Above the breaker panel of a machine's control box, a rail closes the front frame and carries the edge of the top sheet. Heights are from the floor, depths from the box's front face.

- It fits between two steel legs whose inner faces are 960 apart and whose fronts are flush with the box.
- The top sheet's underside is at 1233.
- The removable panel, 1.5 thick, lies flat on the rail's front. Its 5.5 holes are at height 1200, in the middle and 450 to each side.
- Directly behind the panel, the breaker's body reaches up to 1175. Its wires rise from there at a depth of 34, through entries 7 wide, and must pass behind the rail.
- Half the top sheet, the panel and the breaker weigh about 60 N together.
- 120 a year.

The breaker decides the section. Its wires rise at a depth of 34, so a rail 50 deep would block them. This one is 20 deep and leaves 10 before the wire entries. It is 50 high, from 1183 to 1233, and so stays 8 above the breaker's body.

S235 tube with a 2.5 wall is stiff enough on its span of 960. The 60 N make a moment of 60 x 0.96 / 8 = 7.2 N m, and 7200 / 3500 mm³ = 2.1 MPa.

Three 7 holes in the front wall take M5 rivet nuts for the panel. They lie 8 below the rail's centre line, to meet the panel's holes at 1200. A set nut reaches 10.5 in from the front, which leaves 7 before the back wall.

The tube is sawn, drilled, welded in and then powder coated. The open holes vent it during welding.

The part in FreeCAD (millimetres):

```python
"""Hood front rail.

The origin is the rail's middle, at height 1208 and 10 behind the box's front face.
x runs rearward, y up, and z along the rail, to the right as seen from the front.
"""

import FreeCAD as App
import Part
from FreeCAD import Vector


def pm(size, middle=0):
    return (middle - size, middle + size)


RIGHT = Vector(1, 0, 0)
RIVET_HOLE = {4: 6, 5: 7}
HALF_W = 600
TUBE = 50
COVER_SCREW_XS = (-450, 0, 450)
HOOD_Z = 1235
HOOD_TOP_T = 2
HOOD_LEG_W = 120
HOOD_OPENING_X = HALF_W - HOOD_LEG_W
HOOD_RAIL_Z = HOOD_Z - HOOD_TOP_T - TUBE / 2
PANEL_RAIL_D = 20
PANEL_SCREW_ZS = (1073, 1200)


def rounded(xs, ys, zs, radius):
    """A block with round upright corners."""
    length = zs[1] - zs[0]
    block = Part.makeBox(xs[1] - xs[0], ys[1] - ys[0], length, Vector(xs[0], ys[0], zs[0]))
    upright = [e for e in block.Edges if abs(e.Length - length) < 1e-6]
    return block.makeFillet(radius, upright)


def tube(width, depth, zs, wall=2.5):
    """Rectangular steel tube along z."""
    outer = rounded(pm(width / 2), pm(depth / 2), zs, 4)
    inner = rounded(pm(width / 2 - wall), pm(depth / 2 - wall), zs, 4 - wall)
    return outer.cut(inner)


height = TUBE
hole_y = PANEL_SCREW_ZS[1] - HOOD_RAIL_Z

rail = tube(PANEL_RAIL_D, height, pm(HOOD_OPENING_X))
holes = [
    Part.makeCylinder(RIVET_HOLE[5] / 2, 4, Vector(-PANEL_RAIL_D / 2, hole_y, z), RIGHT)
    for z in COVER_SCREW_XS
]
rail = rail.cut(holes)

result = rail
Part.show(result)
```
